Beside the pilot's seat we need a stand for the throttle and an emergency stop button. Twelve a year.

Datum: the stand's centre on the cabin floor, y ahead. The pilot sits on the −x side.
- The floor has M5 threads at (±45, ±45).
- The throttle's base is a 110 mm square plate, 3 mm thick, centred 300 mm above the floor. It is held by M5 × 8 screws at (±45, ±45).
- The stop button needs a 22 mm panel hole ahead of the throttle. It reaches 40 mm down behind its panel, and its nut must be within reach.
- Room: the seat's bars end at x = −100, and the floor's edge is at x = 80.

A pilot may lean on the stand with 300 N, downward or sideways, in any corner. Sleeves and knees brush past it.

Hands must reach the floor screws and the button's nut, so a closed box is no use. I fold one sheet into a channel on its side: a foot, one upright wall, and a top. The open side faces the pilot.

The sheet is 4.76 mm mild steel, which is thick enough to tap M5 for the throttle. Its screws reach 8 − 3 = 5 mm, the full thickness.

The channel is 140 mm wide, 300 long and 300 high. Sideways, 300 N at the top gives 90 N m at the foot of the wall. Its modulus is 300 × 4.76² / 6 = 1,133 mm³, so 79 MPa. Leaning down on the free edge gives less than half that moment.

The button's hole lies 110 mm ahead of the centre, clear of the throttle's plate. The free corners on the pilot's side have 10 mm radii, so that they don't catch clothes.

CAD program (build123d, mm):

```python
"""Console. A channel on its side, open toward the pilot; the throttle and the stop button stand on it."""

import math
from build123d import *

SHEET = 4.76
BEND_R = 5
UNIT_SCREWS = [(x, y) for x in (-45, 45) for y in (-45, 45)]
CONSOLE_H, CONSOLE_W, CONSOLE_LENGTH, CONSOLE_R, CONSOLE_STOP_Y = 300, 140, 300, 10, 110
PANEL_THREAD = 22
CLEAR = {3: 3.4, 4: 4.5, 5: 5.5, 6: 6.6, 8: 9, 10: 11, 12: 13.5, 16: 17, 20: 21}


def outline(corners, radius=0, plane=Plane.XY):
    """A polygon through (x, y) or (x, y, corner radius)."""
    points, ends, edges = [Vector(c[:2]) for c in corners], [], []
    for before, p, after, corner in zip([points[-1], *points], points, [*points[1:], points[0]], corners):
        r, a, b = corner[2] if len(corner) > 2 else radius, (before - p).normalized(), (after - p).normalized()
        half = math.acos(a.dot(b)) / 2
        ends.append((p + a * (r / math.tan(half)), p + b * (r / math.tan(half))))
        if r:
            edges.append(Edge.make_three_point_arc(ends[-1][0], p + (a + b).normalized() * (r / math.sin(half) - r), ends[-1][1]))
    edges += [Edge.make_line(last[1], this[0]) for last, this in zip([ends[-1], *ends], ends) if (last[1] - this[0]).length > 1e-6]
    face = Face(Wire(edges))
    return plane * (face if face.normal_at().Z > 0 else -face)


def bent(path, thickness, plane=Plane.XY, radius=BEND_R):
    """The section of a bent sheet: one face follows the path, the metal lies on its left."""
    points = [Vector(p) for p in path]
    ways = [(b - a).normalized() for a, b in zip(points, points[1:])]
    near, far = [], []
    for p, a, b in zip(points, [ways[0], *ways], [*ways, ways[-1]]):
        turn, q = a.cross(b).Z, p + Vector(0, 0, 1).cross(a + b) * (thickness / (1 + a.dot(b)))
        radii = (0, 0) if abs(turn) < 1e-6 else (radius + thickness, radius) if turn > 0 else (radius, radius + thickness)
        near.append((p.X, p.Y, radii[0]))
        far.append((q.X, q.Y, radii[1]))
    return outline(near + far[::-1], plane=plane)


half = CONSOLE_W / 2
with BuildPart() as console:
    extrude(bent([(-half, 0), (half, 0), (half, CONSOLE_H), (-half, CONSOLE_H)], SHEET, Plane.XZ), amount=CONSOLE_LENGTH / 2, both=True)
    fillet(console.edges().filter_by(Axis.Z).group_by(Axis.X)[0], CONSOLE_R)
    with Locations(*[(x, y, 0) for x, y in UNIT_SCREWS]):
        Hole(CLEAR[5] / 2, SHEET)
    with Locations((0, 0, CONSOLE_H)):
        with Locations(*UNIT_SCREWS):
            Hole(5 / 2, SHEET)
        with Locations((0, CONSOLE_STOP_Y)):
            Hole((PANEL_THREAD + 0.5) / 2, SHEET)

result = console.part
```
